- The fixed centre of a clamp for burettes and probes. Two jaws hinge on it, and it keeps the grip centred.
- Datum: midway between the hinges; forward is toward the glass.
- Hinges: two 3 x 10 mm steel pins, 3.3 mm either side of centre. The jaws' eyes are 6.4 mm in diameter and 4.85 mm thick.
- Shaft: a knurled 5.55 mm spigot, 10 mm long, enters from behind. Its shoulder stops 20 mm behind the datum.
- A crosswise spindle moves both jaws. It has a groove 5.2 mm wide and 4.6 mm in diameter at its middle, and shifts from 28 to 23.4 mm forward as they open. The head must hold it centred sideways.
- Room: the shut jaws come within 3.5 mm of the centre plane beside the spindle.
- Load: 5 N on the glass, 82.5 mm forward, down or sideways.
- Splashes and 70% ethanol. 30,000 a year.

Holding the spindle centred while it moves 4.6 mm fore and aft calls for a guide that is open lengthwise. One slot, 5 mm high at the middle, takes the jaws' eyes at the rear, and in front it splits the head into a fork that straddles the spindle's groove.

The fork is 5 mm wide in a 5.2 mm groove. That leaves 0.1 mm of play either way, or 0.1 x 82.5 / 28 = 0.3 mm at the glass. It ends 32 mm forward, beyond the groove's foremost position. 

The pins press into 2.98 mm holes through both cheeks. The spigot presses into a 5.5 mm hole, 10.5 mm deep, so that its shoulder seats first.

I die-cast it in zinc and chrome-plate it. The slot widens by 1.5 degrees toward each side and the upper and lower faces fall away from the middle, so the two die halves form the slot without a slide. The slot's rear end and the head's rear face run along the dies' pull, 6.5 mm deep in each half, and may drag if they are straight. So both taper by 1.5 degrees too, or 0.17 mm at each side. The rear face is cast 0.17 mm long at the middle and faced to 20 mm when the spigot's hole is drilled, so that the shoulder seats flat.

The part in build123d (millimetres):

```python
"""Prong head."""

from math import radians, tan
from build123d import *

DRAFT = 1.5
SPIGOT_L = 10
SPIGOT_HOLE = 5.5
HEAD_W, HEAD_H, HEAD_CROWN, HEAD_BACK, HEAD_NOSE, HEAD_SLOT, SLOT_BACK = 13, 11.5, 2.2, 20, 8, 5, 6.5
GUIDE_W, GUIDE_ROOT, GUIDE_END = 5, 14, 32
PIN_Y = 3.3
PIN_HOLE = 2.98
FACING = HEAD_W / 2 * tan(radians(DRAFT))  # the tapered rear face is cast this much long at the middle


def lens(length, width, tip):
    with BuildSketch() as outline:
        with BuildLine():
            ThreePointArc((-length / 2, tip / 2), (0, width / 2), (length / 2, tip / 2))
            ThreePointArc((-length / 2, -tip / 2), (0, -width / 2), (length / 2, -tip / 2))
            for x in (-length / 2, length / 2):
                Line((x, tip / 2), (x, -tip / 2))
        make_face()
    return outline.sketch


def crowned(width, height, crown=0.5):
    """A cast section whose upper and lower edges fall away from the parting line."""
    return lens(width, height, height - 2 * crown)


drilled = True

with BuildPart() as head:
    with BuildSketch(Plane.YZ.offset(-HEAD_BACK - 1)):
        add(crowned(HEAD_W + 1, HEAD_H, HEAD_CROWN))
    extrude(amount=HEAD_BACK + 1 + GUIDE_END)
    with BuildSketch() as plan:  # the cheeks run on as the fork that centres the spindle
        Polygon((-HEAD_BACK - FACING, 0), (GUIDE_END, 0), (GUIDE_END - 0.1, GUIDE_W / 2), (GUIDE_ROOT, GUIDE_W / 2), (HEAD_NOSE, HEAD_W / 2), (-HEAD_BACK, HEAD_W / 2), align=None)
        fillet(plan.vertices().filter_by_position(Axis.X, 0, GUIDE_ROOT), GUIDE_W)
        fillet(plan.vertices().group_by(Axis.Y)[-1].sort_by(Axis.X)[0], 1)
        mirror(about=Plane.XZ)
    extrude(amount=HEAD_H, both=True, mode=Mode.INTERSECT)
    with BuildPart(mode=Mode.SUBTRACT):  # the slot widens toward each side, at its rear end too
        flare = HEAD_W * tan(radians(DRAFT))
        with BuildSketch(Plane.YZ.offset(-HEAD_BACK)):
            mouth = HEAD_SLOT / 2 + flare
            Polygon((0, -HEAD_SLOT / 2), (HEAD_W, -mouth), (HEAD_W, mouth), (0, HEAD_SLOT / 2), align=None)
            mirror(about=Plane.YZ)
        extrude(amount=HEAD_BACK + GUIDE_END)
        with BuildSketch():
            Polygon((-SLOT_BACK, 0), (GUIDE_END + 1, 0), (GUIDE_END + 1, HEAD_W), (-SLOT_BACK - flare, HEAD_W), align=None)
            mirror(about=Plane.XZ)
        extrude(amount=HEAD_H, both=True, mode=Mode.INTERSECT)
    if drilled:
        split(bisect_by=Plane.YZ.offset(-HEAD_BACK), keep=Keep.TOP)  # faced for the shaft's shoulder
        with Locations((0, -PIN_Y), (0, PIN_Y)):
            Hole(PIN_HOLE / 2)
        with BuildSketch(Plane.YZ.offset(-HEAD_BACK)):
            Circle(SPIGOT_HOLE / 2)
        extrude(amount=SPIGOT_L + 0.5, mode=Mode.SUBTRACT)

result = head.part
```
